The paint fittings of a spray robot ride above its elbow on this piece, which must also lead static charge from the gun to the arm. With the elbow axis as origin (X forward, Y left), the housing below offers M5 threads at X −24 and 36, Y ±22; on top stand a valve stand on M5 at X −113 and −77, Y −22, a regulator on M4 at X 18, Y 12 and 44, with a foot reaching Y 50, a hose clamp, 14 × 48 mm, on M4 at X −220, Y 7 and 45, and an M5 earth screw at X −190, Y 45. Valves and stand weigh about 0.7 kg, the hoses may pull 50 N at their clamp, and 400 are needed a year.

The hose clamp sits 196 mm behind the last housing screw, so the shelf works as a cantilever. In 6 mm sheet, 104 mm wide, the hoses' 50 N give 9.8 N m on the 558 mm³ left between the screw holes, or 18 MPa, and bend the end by about 1 mm. That is stiff enough for hoses, and 6 mm also gives the M4 and M5 threads enough depth to do without nuts.

The shape stays a plain rectangle, 295 × 104 mm, from X −235 to 60, with 5 mm corners. It covers every foot and leaves 2 mm beside the regulator and the clamp.

5052-H32 is laser cut with the four 5.5 mm housing holes, then drilled and tapped for the fittings and tumbled. I leave it unpainted, so that the earth screw and the housing screws touch bare metal.

CAD program (build123d, mm):

```python
"""Shelf. X and Y are the brief's; Z = 0 is the underside, which lies 144 mm above the elbow axis."""

from typing import NamedTuple
from build123d import *

class Holes(NamedTuple):
    """Like holes that go in from a plane. Kinds: clear, ream, tap (blind) and tap through. Sink: a counterbore's diameter and depth. Fine: a fine thread's pitch."""
    plane: Plane
    spots: list
    d: float
    depth: float
    kind: str = "clear"
    sink: tuple = ()
    fine: float = 0

    @property
    def pitch(self):
        return self.fine or PITCH[self.d]


def up(z, x=0, y=0):
    return Plane((x, y, z), (1, 0, 0), (0, 0, 1))


PITCH = {3: 0.5, 4: 0.7, 5: 0.8, 6: 1, 8: 1.25, 10: 1.5, 12: 1.75}
CLEAR = {3: 3.4, 4: 4.5, 5: 5.5, 6: 6.6, 8: 9, 10: 11, 12: 14}
SHELF_PADS = (-24, 36)
SHELF_PITCH = 44
SHELF_X, SHELF_WIDTH, SHELF_T = (-235, 60), 104, 6
SHELF_EARTH = (-190, 45)
REGULATOR_X = 0
REGULATOR_Y = 28
REGULATOR_FOOT = 16
STAND_X = -95
STAND_Y = 12
CLAMP_AT = (-220, 26)
CLAMP_SIZE = (14, 48, 20)


def rounded(size, radius, plane=Plane.XY):
    with BuildSketch(plane) as sketch:
        RectangleRounded(*size, radius)
    return sketch.sketch


def discs(d, plane=Plane.XY, spots=((0, 0),)):
    with BuildSketch(plane) as sketch:
        with Locations(*spots):
            Circle(d / 2)
    return sketch.sketch


def drill(groups):
    for holes in groups.values():
        extrude(discs(holes.d, holes.plane, holes.spots), -holes.depth, mode=Mode.SUBTRACT)
        if holes.kind == "tap":
            extrude(discs(holes.d - holes.pitch, holes.plane, holes.spots), -holes.depth - 2 * holes.pitch, mode=Mode.SUBTRACT)
        if holes.sink:
            extrude(discs(holes.sink[0], holes.plane, holes.spots), -holes.sink[1], mode=Mode.SUBTRACT)


def earth_hole(plane, depth, kind="tap through"):
    return Holes(plane, [(0, 0)], 5, depth, kind)


SHELF_SPOTS = [(x, side * SHELF_PITCH / 2) for x in SHELF_PADS for side in (1, -1)]


def plate(shape, thickness, *cutouts):
    with BuildPart() as part:
        extrude(shape, thickness)
        for cutout in cutouts:
            extrude(cutout, thickness, mode=Mode.SUBTRACT)
    return part.part


def screw_holes(screw, spots):
    return discs(CLEAR[screw], spots=spots)


STAND_SPOTS = [(-18, -34), (18, -34)]
REGULATOR_SPOTS = [(0, REGULATOR_FOOT), (0, -REGULATOR_FOOT)]
CLAMP_SPOTS = [(0, side * (CLAMP_SIZE[1] / 2 - 5)) for side in (1, -1)]
SHELF_HOLES = {
    "valve stand": Holes(up(SHELF_T, STAND_X, STAND_Y), STAND_SPOTS, 5, SHELF_T, "tap through"),
    "regulator": Holes(up(SHELF_T, REGULATOR_X + REGULATOR_FOOT + 2, REGULATOR_Y), REGULATOR_SPOTS, 4, SHELF_T, "tap through"),
    "hose clamp": Holes(up(SHELF_T, *CLAMP_AT), CLAMP_SPOTS, 4, SHELF_T, "tap through"),
    "earth": earth_hole(up(SHELF_T, *SHELF_EARTH), SHELF_T),
}


def shelf_blank():
    return plate(rounded((SHELF_X[1] - SHELF_X[0], SHELF_WIDTH), 5, up(0, sum(SHELF_X) / 2)), SHELF_T, screw_holes(5, SHELF_SPOTS))


with BuildPart() as shelf:
    add(shelf_blank())
    drill(SHELF_HOLES)

result = shelf.part
```
